- The link of a desktop robot arm that turns on the base and carries the lifting servo. Datum: table top and vertical turning axis.
- Turning servo: discs of 19.2 mm with four M3 on a 14 circle, faces at heights 28.3 and 64.9; the lower disc can drop 0.4. The centre screw stands 0.9 above the upper disc. The fixed 6 mm journal that carries the lower disc reaches down to 27.7; a 1 mm chamfer narrows its end to 4 mm.
- Fixed parts fill 20 mm round the axis at heights 38 to 58, and 16 mm over the rest of heights 30.2 to 63.3. The feet reach height 17.4. Cable plugs hang to 25.4, 14 behind the axis. Travel is 110° each way; at 113° two lugs on the base stop the upper cheek. Behind that cheek the base rises to 72, from 14.8 behind the axis.
- Lifting servo: level axis 30.4 ahead, height 119; case 24.7 × 32, tail down to 83.9. Two 2 mm screws lie 10.25 ahead of that axis, at heights 90 (output side) and 86.2. Its cable plugs stand out opposite the output, at height 104.9.
- A collar closes the servo in from behind. It slides down over heights 102.7 to 74.7 and is 46.5 wide inside.
- Loads: 3.3 N m tilting, 2.94 N m at either servo.
- 1,000 a year, indoors.

Two jobs meet here: a fork round one servo and a seat for the next. I print the link in PLA on its front, so that both cheeks stand upright.

The fork is 37.0 mm wide inside, which lets the lower disc drop onto its cheek as the screws tighten. The cheeks are 9.8 and 9.2 mm thick. A groove 1.1 mm deep in each cheek lets the centre screw and the lower disc's journal pass, and the lower cheek is notched for the plugs.

A wedge-shaped web joins the cheeks in front. At mid-height it comes no nearer than 22.8 mm to the axis, clear of the fixed parts, and gussets widen it toward each cheek. Three cells behind a 1.2 mm front skin take weight out of it.

The underside lies at 18.7 mm, 1.3 mm over the feet. On top, an open trough takes the lifting servo with 0.2 mm of play a side, and the collar slides over its rounded outside.

The part in CadQuery (millimetres):

```python
"""Shoulder."""

import math
import cadquery as cq

PAN_Z = 46.6
SHOULDER_AHEAD, SHOULDER_Z = 30.4, 119
WRIST_RISE = 5.2
THROUGH = 60  # length of a cut that runs out of its piece
SERVO_NOSE, SERVO_TAIL, SERVO_WIDTH = -10.1, 35.1, 24.7
COVER_TOP = 15.6
COVER_BOTTOM = -16.4
TOP_RIDGE_Z, TOP_RIDGE_WIDTH = 16.7, 14
REAR_RIDGE_Z, REAR_RIDGE_WIDTH, REAR_RIDGE_X = -18.1, 18.2, (17, 29.5)
FIXING_Y = 10.25
FIXING_TOP = 29
FIXING_REAR = 32.8
HORN_FACE = 18.3
HORN_D = 19.2
HORN_CIRCLE = 14
SOCKET_X, SOCKET_Y = 14.1, 4.9
SOCKET_SIZE, SOCKET_FLOOR = (9.8, 4.9, 6), 0.8
PLUG_SIZE = (8.5, 3.5, 10)
PLUG_END = COVER_BOTTOM + SOCKET_SIZE[2] - SOCKET_FLOOR - PLUG_SIZE[2]  # on a servo, the plugs stand out past the idler horn
M3_HOLE, M3_SINK, M3_FLOOR = 3.2, 5.9, 3.2  # the screws take the horns' whole thread, and end short of the case
M2_HOLE, M2_SINK, M2_FLOOR = 2.2, 4.2, 1.8  # leaves two diameters of thread in the plastic
M2_DEPTH = 5.5
FIT = 0.2
LEAD_IN = 0.5
STOP_PLAY = 0.1  # at a face that a part is pushed up to
FORK_PLAY = 0.4  # a fork is so much wider than the horns; the idler floats on its boss, and its screws draw it out to the cheek
IDLER_FACE = HORN_FACE + FORK_PLAY
PLUG_ROOM, WIRE_SPLAY = 0.4, (3, 8)  # reliefs in the idler cheeks: room round the plugs; how far and over what length the wires lean out
PAN_STOP = 113
FORK_R = 11.7
GROOVE = 5.4, 3.8, 1.1  # lets the horn screw pass, and the idler's journal on the other side: width, width at its floor, depth
LAND_WIDTH, LAND_HEIGHT = 14, 1.2  # seat that centres the horn
CORE_WALL = 1.2
CORE_RIB = 0.9
CELL_WIDTH = 8
FOOT_R = 2
SEAT_START, SEAT_END, SEAT_HALF, SEAT_R = 16.3, 44.3, 23, 3
SEAT_FLOOR, SEAT_RIM = WRIST_RISE + FORK_R, WRIST_RISE - FORK_R
SOCKET_NOTCH = 18.4
YOKE_FRONT, YOKE_TOP = -SHOULDER_AHEAD - SEAT_FLOOR, SHOULDER_Z - SEAT_END
YOKE_BOTTOM, YOKE_HALF, YOKE_R = 18.7, 20.5, 12
YOKE_FLARE, YOKE_NECK, YOKE_CHAMFER = (-41, -16), 10.4, (12.6, 11.6)
YOKE_FLANK = math.degrees(math.atan2(YOKE_NECK, YOKE_FLARE[1]) - math.acos(YOKE_R / math.hypot(YOKE_NECK, YOKE_FLARE[1])))  # the way that a cheek's flank faces
WEB_RIDGE, WEB_FLANK, WEB_Z, WEB_GUSSET = -22.8, -40, (33.1, 60.7), -34.5
YOKE_HOLES = 14, (42.4, 66)  # pilot holes for add-ons
SEAT_RIBS, SEAT_RIB_PITCH = 4, 6.4
WEB_CORE, WEB_CORE_TOP = ((YOKE_FRONT + CORE_WALL, 11.5), (-35.7, 11.5), (-25.3, 1)), 81
PAD_HOLE = 2
SERVO_1 = cq.Location((0, 0, PAN_Z))
SERVO_2 = cq.Location(cq.Plane((-SHOULDER_AHEAD, 0, SHOULDER_Z), (0, 0, -1), (0, 1, 0)))
HORN_HOLES = [(x * HORN_CIRCLE / math.sqrt(8), y * HORN_CIRCLE / math.sqrt(8)) for x in (1, -1) for y in (1, -1)]
FLIP = cq.Location((0, 0, 0), (1, 0, 0), 180)


def placed(body, place):
    """A copy of the body, moved to that place."""
    return cq.Workplane(obj=body.val().moved(place))


def both_sides(half):
    """A closed outline from its half at +y."""
    return [*half, *[(x, -y) for x, y in reversed(half) if y]]


def screw_hole(d, sink, floor, point):
    """A counterbored hole that runs up from the clamped face at z = 0.

    The counterbore is a teardrop that prints without support, its point at that angle.
    """

    def polar(r, angle):
        return r * math.cos(math.radians(angle)), r * math.sin(math.radians(angle))

    teardrop = (
        cq.Workplane(origin=(0, 0, floor))
        .moveTo(*polar(sink / 2, point + 45))
        .threePointArc(polar(sink / 2, point + 180), polar(sink / 2, point - 45))
        .lineTo(*polar(sink / math.sqrt(2), point))
        .close()
        .extrude(THROUGH / 2)
    )
    return cq.Workplane().circle(d / 2).extrude(floor).union(teardrop)


def fixing_holes(point):
    """Holes where the tapping screws meet the servo's covers."""
    top = screw_hole(M2_HOLE, M2_SINK, M2_FLOOR, point)
    rear = placed(screw_hole(M2_HOLE, M2_SINK, M2_FLOOR, -point), FLIP)
    holes = cq.Workplane()
    for y in (FIXING_Y, -FIXING_Y):
        holes = holes.union(top.translate((FIXING_TOP, y, COVER_TOP + FIT)))
        holes = holes.union(rear.translate((FIXING_REAR, y, COVER_BOTTOM - FIT)))
    return holes


def servo_outline(play, rear_ridge=True):
    """The corners (y, z) of the servo seen from its tail, with play all round."""
    side, top, rear = SERVO_WIDTH / 2 + play, TOP_RIDGE_WIDTH / 2 + play, REAR_RIDGE_WIDTH / 2 + play
    half = [(top, TOP_RIDGE_Z + play), (top, COVER_TOP + play), (side, COVER_TOP + play), (side, COVER_BOTTOM - play)]
    if rear_ridge:
        half += [(rear, COVER_BOTTOM - play), (rear, REAR_RIDGE_Z - play)]
    return [*half, *[(-y, z) for y, z in reversed(half)]]


def servo_mouth(x):
    """The lead-in of a pocket whose rim lies at x."""
    rims = [
        cq.Wire.makePolygon([(x + depth, y, z) for y, z in servo_outline(FIT + LEAD_IN - depth)], close=True)
        for depth in (-LEAD_IN, LEAD_IN)
    ]
    return cq.Workplane(obj=cq.Solid.makeLoft(rims, True))


def servo_pocket(mouth):
    """The room for a servo that slides in tail first, with a lead-in at x = mouth."""
    length = SERVO_TAIL - SERVO_NOSE
    case = cq.Workplane("YZ", origin=(SERVO_TAIL, 0, 0)).polyline(servo_outline(FIT, False)).close().extrude(-length)
    ridge = cq.Workplane("YZ", origin=(REAR_RIDGE_X[1] + FIT, 0, 0)).polyline(servo_outline(FIT)).close().extrude(-length)
    return case.union(ridge).union(servo_mouth(mouth))


def fork_lands(end):
    """Raised seats inside a fork, on which the horns' rims stop; x runs toward the link, and z toward the splined horn."""
    land = (
        cq.Workplane()
        .box(end, LAND_WIDTH, LAND_HEIGHT, centered=(False, True, False))
        .cut(cq.Workplane().circle(HORN_D / 2 + STOP_PLAY).extrude(LAND_HEIGHT))
    )
    return land.translate((0, 0, HORN_FACE - LAND_HEIGHT)).union(land.translate((0, 0, -IDLER_FACE)))


def fork_cuts(point, radius):
    """Screw holes, sliding grooves and lead-ins of both cheeks of a fork."""
    wide, narrow, deep = GROOVE
    cuts = (
        cq.Workplane("YZ", origin=(wide / 2, 0, 0))
        .polyline([(-wide / 2, HORN_FACE), (wide / 2, HORN_FACE), (narrow / 2, HORN_FACE + deep), (-narrow / 2, HORN_FACE + deep)])
        .close()
        .extrude(-2 * radius)
    )
    lead_in = (
        cq.Workplane("XZ")
        .polyline([(1.5 - radius, HORN_FACE), (-1.5 - radius, HORN_FACE), (-1.5 - radius, HORN_FACE + 2 * LEAD_IN)])
        .close()
        .extrude(radius, both=True)
    )
    cuts = cuts.union(lead_in)
    screw = screw_hole(M3_HOLE, M3_SINK, M3_FLOOR, point)
    for x, y in HORN_HOLES:
        cuts = cuts.union(screw.translate((x, y, HORN_FACE)))
    return cuts.mirror("XY", (0, 0, -FORK_PLAY / 2), union=True)


def plug_relief(stop):
    """Clears the plugs and their wires at both edges of a fork's idler cheek, with the joint turned to its stops."""
    near, deep = SOCKET_X - PLUG_SIZE[1] / 2 - PLUG_ROOM, PLUG_END - PLUG_ROOM
    far, deepest = near + WIRE_SPLAY[0], deep - WIRE_SPLAY[1]
    plugs = (
        cq.Workplane("XZ")
        .polyline([(near, COVER_BOTTOM), (near, deep), (far, deepest), (far + FORK_R, deepest), (far + FORK_R, COVER_BOTTOM)])
        .close()
        .extrude(SOCKET_Y + PLUG_SIZE[0] / 2 + PLUG_ROOM, both=True)
    )
    left, right = [plugs.rotate((0, 0, 0), (0, 0, 1), side * (180 - stop)) for side in (1, -1)]
    return left.union(right)


def servo_seat():
    """The open trough that takes a servo, and over which its sleeve slides."""
    return (
        cq.Workplane(origin=(SEAT_START, SEAT_RIM, 0))
        .box(SEAT_END - SEAT_START, SEAT_FLOOR - SEAT_RIM, 2 * SEAT_HALF, centered=(False, False, True))
        .edges("|X and >Y")
        .fillet(SEAT_R)
        .faces("<X")
        .edges()
        .chamfer(LEAD_IN)
    )


def socket_notch():
    """Clears the plugs at the servo's idler side."""
    half = [(0, SERVO_WIDTH / 2), (SEAT_START, SERVO_WIDTH / 2), (SOCKET_NOTCH, FIXING_Y)]
    return (
        cq.Workplane(origin=(0, 0, COVER_BOTTOM + 1))
        .polyline([*half, (SOCKET_NOTCH, -THROUGH / 3), (0, -THROUGH / 3)])
        .close()
        .extrude(-THROUGH / 3)
    )


def web_gap(ridge, flank):
    """The outline of the room behind the shoulder's wedge-shaped web."""
    return both_sides([(ridge, 1.5), (flank, YOKE_HALF), (flank, THROUGH / 2), (THROUGH / 2, THROUGH / 2)])


fork = SERVO_1 * cq.Location((0, 0, 0), (0, 0, 1), 180)
neck = YOKE_FLARE[1], YOKE_NECK
touch = math.radians(YOKE_FLANK)
touch_x, touch_y = YOKE_R * math.cos(touch), YOKE_R * math.sin(touch)

shoulder = (
    cq.Workplane(origin=(0, 0, YOKE_BOTTOM))
    .moveTo(YOKE_FRONT, -YOKE_HALF)
    .lineTo(YOKE_FRONT, YOKE_HALF)
    .lineTo(YOKE_FLARE[0], YOKE_HALF)
    .lineTo(*neck)
    .lineTo(touch_x, touch_y)
    .threePointArc((YOKE_R, 0), (touch_x, -touch_y))
    .lineTo(neck[0], -neck[1])
    .lineTo(YOKE_FLARE[0], -YOKE_HALF)
    .close()
    .extrude(YOKE_TOP - YOKE_BOTTOM)
)
shoulder = shoulder.edges("|Z and <X").fillet(SEAT_R)
shoulder = shoulder.edges("|Z").filter(lambda e: abs(e.Center().x - YOKE_FLARE[1]) < FIT).fillet(YOKE_R)
shoulder = shoulder.edges(">Z").filter(lambda e: e.Center().x > YOKE_FLARE[0]).fillet(SEAT_R)
shoulder = shoulder.edges("<Z").filter(lambda e: e.Center().x > YOKE_FLARE[0]).fillet(FOOT_R)
shoulder = shoulder.cut(
    cq.Workplane("XZ")
    .polyline([(YOKE_FRONT, YOKE_BOTTOM), (YOKE_FRONT + YOKE_CHAMFER[0], YOKE_BOTTOM), (YOKE_FRONT, YOKE_BOTTOM + YOKE_CHAMFER[1])])
    .close()
    .extrude(THROUGH, both=True)
)
shoulder = shoulder.cut(
    cq.Workplane(origin=(0, 0, WEB_Z[0])).polyline(web_gap(WEB_RIDGE, WEB_FLANK)).close().extrude(WEB_Z[1] - WEB_Z[0])
)
for start, end in zip(WEB_Z, (PAN_Z - IDLER_FACE, PAN_Z + HORN_FACE)):  # gussets to both cheeks
    run = abs(end - start)
    rims = [
        cq.Wire.makePolygon([(x + shift, y, z) for x, y in web_gap(WEB_RIDGE, WEB_GUSSET)], close=True)
        for shift, z in ((0, start), (run, end))
    ]
    shoulder = shoulder.cut(cq.Workplane(obj=cq.Solid.makeLoft(rims, True)))

shoulder = (
    shoulder.union(placed(fork_lands(-WEB_RIDGE - 2), fork))
    .cut(placed(fork_cuts(180, YOKE_R), fork))
    .cut(placed(plug_relief(PAN_STOP), fork))
    .cut(cq.Workplane(origin=(0, 0, PAN_Z)).circle(M3_HOLE / 2).extrude(THROUGH))
)

tail_block = cq.Workplane(origin=(SERVO_TAIL, SEAT_RIM, 0)).box(
    SEAT_END - SERVO_TAIL, SERVO_WIDTH / 2 + SEAT_RIM - FIT, 2 * (COVER_TOP - FIT), centered=(False, False, True)
).translate((0, -(SERVO_WIDTH / 2 + SEAT_RIM - FIT), 0))
shoulder = shoulder.union(placed(servo_seat(), SERVO_2)).union(placed(tail_block, SERVO_2))
for cut in (servo_pocket(SEAT_START), fixing_holes(-90), socket_notch()):
    shoulder = shoulder.cut(placed(cut, SERVO_2))

shoulder = shoulder.cut(  # ribbed floor
    cq.Workplane(origin=(-SHOULDER_AHEAD, 0, SHOULDER_Z - SERVO_TAIL))
    .rarray(1, SEAT_RIB_PITCH, 1, SEAT_RIBS)
    .box(SERVO_WIDTH, 2, 2 * LEAD_IN)
)
shoulder = shoulder.cut(
    cq.Workplane("YZ", origin=(YOKE_FRONT, 0, 0))
    .pushPoints([(side * YOKE_HOLES[0], z) for z in YOKE_HOLES[1] for side in (1, -1)])
    .circle(PAD_HOLE / 2)
    .extrude(M2_DEPTH)
)

core_height = WEB_CORE_TOP - WEB_Z[0]
core_ribs = (
    cq.Workplane(origin=(0, 0, WEB_Z[0]))
    .rarray(1, CELL_WIDTH, 1, 2)
    .rect(2 * THROUGH, CORE_RIB)
    .extrude(core_height)
)
cells = (  # three cells in the web
    cq.Workplane(origin=(0, 0, WEB_Z[0]))
    .polyline(both_sides(WEB_CORE))
    .close()
    .extrude(core_height)
    .cut(core_ribs)
)
shoulder = shoulder.cut(cells)

result = shoulder
```
